Three capacitor elements stand side by side in oil and are wired in delta. This conductor joins the bottom face of one to the top face of the next. Datum: midway between two elements, on the line between their axes.

- Elements: 48 mm diameter, 158 mm long, solderable metal on both end faces. Axes are 51.3 mm apart in two pairs and 61.6 mm in the third.
- The upright run stands midway between the two elements, 17 mm to the side of the datum (5 mm in the third pair).
- Keep at least 4 mm from the rims of the other phase.
- Room beyond each end face: 3 mm.
- Glass sleeving that lies flat at 9 mm wide covers the upright run.
- Current: 11.6 A, at times 15.6 A.
- One design for all three places; 36,000 a year.

One shape must serve both spacings, so I make a plain Z: an upright with a foot at each end, pointing opposite ways. It is blanked from copper and bent on a multi-slide, then tinned because both feet are soldered.

The section is 8 x 0.5 mm, or 4 mm². It carries 2.9 A/mm² normally and 3.9 at the higher current. The width fits the flat sleeving, and the thickness takes little of the 3 mm beyond the ends. Standing 17 mm to the side, the strip keeps 4.5 mm from the nearest rim; a wider one would come closer.

The feet lie 158 mm apart, inside to inside, so they rest flat on the end faces. Each reaches 20 mm from the upright, and along its middle 11 mm or more of that lies on the metal. The bends have an inside radius of 0.5 mm, one thickness.

The part in CadQuery (millimetres):

```python
"""Lead strip. Joins the bottom of one element to the top of the next.

Origin: middle of the upright, level with the elements' bottom faces.
The brief's datum lies 17 mm to the side of it (5 mm in the third pair).
"""

import cadquery as cq
from cadquery.selectors import NearestToPointSelector

ELEMENT_H = 158
STRIP_T = 0.5
STRIP_W = 8
STRIP_FOOT = 20

half_t = STRIP_T / 2

strip = (
    cq.Workplane("YZ")
    .polyline([
        (-STRIP_FOOT, -STRIP_T),
        (half_t, -STRIP_T),
        (half_t, ELEMENT_H),
        (STRIP_FOOT, ELEMENT_H),
        (STRIP_FOOT, ELEMENT_H + STRIP_T),
        (-half_t, ELEMENT_H + STRIP_T),
        (-half_t, 0),
        (-STRIP_FOOT, 0),
    ])
    .close()
    .extrude(STRIP_W / 2, both=True)
)

# bent with an inside radius of one thickness
strip = strip.edges(
    NearestToPointSelector((0, -half_t, 0))
    + NearestToPointSelector((0, half_t, ELEMENT_H))
).fillet(STRIP_T)
strip = strip.edges(
    NearestToPointSelector((0, half_t, -STRIP_T))
    + NearestToPointSelector((0, -half_t, ELEMENT_H + STRIP_T))
).fillet(2 * STRIP_T)

result = strip
```
